- Carries the traction motor on the gear case of a steered drive wheel, and closes the greased case.
- Datum: motor axis; first number up, second sideways, positive to the left as seen from the gear case.
- Motor: 70 mm spigot, 3 mm high; four M6 threads, 13 mm deep, on a 100 mm circle at 45°. With brake it weighs about 10 kg and hangs 180 mm out.
- Its pinion meshes with a gear whose axis is fixed in the case at (55, 0), so the position must repeat after service.
- Case: flat face, 148 mm wide, down to −74; flange sealant closes the joint. Gear chamber: 96 mm across, centred at (55, 0). M6 threads at (−54, ±54), (32, ±63), (84, ±63); 6 mm dowels at (−26, −64) and (58, 63).
- A cable notch in the case begins at 108.
- 50 a year.

The plate must locate the motor, seal the chamber and stay out of the cable notch. I use 12 mm 6061-T6: light on a part that swings with the steering. The laser cuts the outline; register, dowel holes and screw holes are then machined in one set-up, because their relation sets the gear mesh.

A 70 mm hole takes the spigot. The dowel holes are 6.02 mm, a sliding fit, so the motor comes off and returns to the same centre distance.

The motor's screws go in from the gear side. Two of them lie where the plate meets the case's face, so all heads are sunk 6.5 mm. That leaves 5.5 mm under each head, and an M6 × 16 screw reaches 10.5 mm into the motor.

The top edge is at 107. It covers the chamber, which ends at 103, and stops 1 mm short of the notch.

CAD program (build123d, mm):

```python
"""Motor plate. x points up and y sideways; the motor sits at z = 0, the gear case on the other face."""

import math
from build123d import *

SIDES = (-1, 1)
COUNTERBORE = {5: (9.5, 8), 6: (11, 6.5), 8: (15, 8.5), 10: (18, 11)}  # diameter and depth, by screw
DOWEL_SLIP = 6.02
SWIVEL_Z = 234
DRIVE_D = 210
CASE_HALF = 74
CASE_DROP = 74
CASE_RISE = SWIVEL_Z - DRIVE_D / 2
CASE_NOTCH = (36, 21)  # way for the wires
MOTOR_PLATE_T = 12
MOTOR_PILOT = 70
MOTOR_PCD = 100
MOTOR_PLATE_BOLTS = [(up, s * out) for s in SIDES for up, out in ((-54, 54), (32, 63), (84, 63))]
MOTOR_PLATE_DOWELS = [(-26, -64), (58, 63)]


def polar(r, degrees):
    return r * math.cos(math.radians(degrees)), r * math.sin(math.radians(degrees))


def circle_of(d, count, start=0):
    return [polar(d / 2, start + 360 * k / count) for k in range(count)]


def outline(points, plane=Plane.XY):
    """A closed sketch through (x, y) or (x, y, corner radius)."""
    corners = [p[:2] for p in points]
    if sum(a[0] * b[1] - a[1] * b[0] for a, b in zip(corners, corners[1:] + corners[:1])) < 0:
        corners.reverse()
    with BuildSketch(plane) as sketch:
        Polygon(*corners, align=None)
        for x, y, radius in (p for p in points if len(p) == 3 and p[2]):
            fillet(sketch.vertices().sort_by_distance((x, y, 0))[0], radius)
    return sketch.sketch


def prism(points, z, plane=Plane.XY, mode=Mode.ADD):
    extrude(outline(points, plane.offset(z[0])), amount=z[1] - z[0], dir=plane.z_dir, mode=mode)


def boss(d, z, at=((0, 0),), plane=Plane.XY, mode=Mode.ADD):
    with BuildSketch(plane.offset(z[0])) as sketch:
        with Locations(*at):
            Circle(d / 2)
    extrude(sketch.sketch, amount=z[1] - z[0], dir=plane.z_dir, mode=mode)


def holes(d, z, at=((0, 0),), plane=Plane.XY):
    boss(d, z, at, plane, Mode.SUBTRACT)


def counterbores(screw, at, plane):
    d, depth = COUNTERBORE[screw]
    holes(d, (-depth, 0), at, plane)


MOTOR_BOLTS = circle_of(MOTOR_PCD, 4, 45)


def case_outline(top):
    return [(top, CASE_HALF), (-CASE_DROP, CASE_HALF, 25), (-CASE_DROP, -CASE_HALF, 25), (top, -CASE_HALF)]


through = (0, MOTOR_PLATE_T)
with BuildPart() as plate:
    prism(case_outline(CASE_RISE - CASE_NOTCH[1] - 1), through)
    holes(MOTOR_PILOT, through)
    holes(6.6, through, MOTOR_PLATE_BOLTS + MOTOR_BOLTS)
    counterbores(6, MOTOR_BOLTS, Plane.XY.offset(MOTOR_PLATE_T))
    holes(DOWEL_SLIP, through, MOTOR_PLATE_DOWELS)

result = plate.part
```
